This is the barrel of a 1.1 kW motor that drives a pump. It holds the stator and joins both end shields. Measure from its rear end.

- Shields: spigots 161.95 mm in diameter and 5 mm long, bearing on end faces 224 mm apart
- Stator core: 162.1 mm in diameter, enters from the front and must stop at 110 to 190 mm
- Outside: 168.3 mm in diameter, to suit the parts that sit on it
- Two foot webs: welded on over 45 mm, centred at 123 mm, 30° either side of the bottom
- Grommets for 16 mm holes: at 35 mm, 30° either side of the top; at 59 mm on the left, seen from the front
- M4 screws: at 52 and 104 mm, 8° either side of the top; at 30.4 and 87.6 mm on the left; an earth screw at 59 mm, 11° below those

It carries 15 N m from the stator, and bearing loads of 980 N in front and 380 N behind. We need 2,000 a year.

The frame is 4 mm mild steel sheet, laser cut, rolled and seam welded underneath. Its holes are drilled after welding, which would shift them.

Welding on the foot pulls the barrel out of round, so the fits are bored afterwards. From the front, a 162 mm bore runs 114 mm deep. It takes both the shield's spigot and the stator, which presses in with 0.1 mm interference. The bore ends at a step 0.86 mm high, where the unbored inside begins, and this stops the core at 110 mm. The rear is bored 10 mm deep for the other spigot.

The bored wall is still 3.1 mm thick. All M4 holes lie between the two bores, so their threads get the full 4 mm. Both mouths have 0.5 mm chamfers to lead the spigots in. Paint is masked on fits and threads, and on the 8 mm seat of the lug under the earth screw, which keeps the earth contact bare.

The part in CadQuery (millimetres):

```python
"""Frame."""

from math import cos, radians, sin
import cadquery as cq

IN = 25.4
FRAME_D = 6.625 * IN
SHIELD_L = 26
FRAME_AT, FRAME_T, FRAME_BORE, SPIGOT_L = -250, 4, 162, 5
FRAME_L = -SHIELD_L - FRAME_AT
CORE_AT = -140
STATOR_SEAT = -SHIELD_L - CORE_AT
COVERS_AT = -231
CAP_L = 118
CAP_LEAN = 30
BOX_L = 80
CAP_AT = COVERS_AT + CAP_L / 2
BOX_AT = COVERS_AT + BOX_L / 2
EAR_ANGLE = 22
EAR_SPAN = 52
GROMMET_AT = -215
GROMMET_HOLE = 16
WAYS = 5
BLOCK_PITCH = 3 / 8 * IN
BLOCK_SPAN = (WAYS + 1) * BLOCK_PITCH
EARTH_ANGLE = 11
M4 = 4
CHAMFER = 0.5


def polar(r, angle):
    return r * cos(radians(angle)), r * sin(radians(angle))


def radial(angle, z):
    """A workplane on the shaft whose Z points away from it, and whose X lies along it."""
    return cq.Workplane(cq.Plane(origin=(0, 0, z - FRAME_AT), xDir=(0, 0, 1), normal=(*polar(1, angle), 0)))


EARS = [(x, 0) for x in (-EAR_SPAN / 2, EAR_SPAN / 2)]
BOX_FEET = [(x, 0) for x in (-BLOCK_SPAN / 2, BLOCK_SPAN / 2)]
GROMMETS = [(90 - CAP_LEAN, GROMMET_AT), (90 + CAP_LEAN, GROMMET_AT), (180, BOX_AT)]

frame = (
    cq.Workplane("XY")
    .circle(FRAME_D / 2)
    .circle(FRAME_D / 2 - FRAME_T)
    .extrude(FRAME_L)
    .cut(cq.Workplane("XY").circle(FRAME_BORE / 2).extrude(2 * SPIGOT_L))
    .cut(cq.Workplane("XY").workplane(offset=FRAME_L).circle(FRAME_BORE / 2).extrude(-STATOR_SEAT))
    .faces("<Z or >Z")
    .edges(cq.selectors.RadiusNthSelector(0))
    .chamfer(CHAMFER)
)

for angle, z in GROMMETS:
    frame = frame.cut(radial(angle, z).circle(GROMMET_HOLE / 2).extrude(FRAME_D))

for angle in (90 - CAP_LEAN + EAR_ANGLE, 90 + CAP_LEAN - EAR_ANGLE):
    frame = frame.cut(radial(angle, CAP_AT).pushPoints(EARS).circle(M4 / 2).extrude(FRAME_D))

frame = frame.cut(radial(180, BOX_AT).pushPoints(BOX_FEET).circle(M4 / 2).extrude(FRAME_D))
frame = frame.cut(radial(180 + EARTH_ANGLE, BOX_AT).circle(M4 / 2).extrude(FRAME_D))

result = frame
```
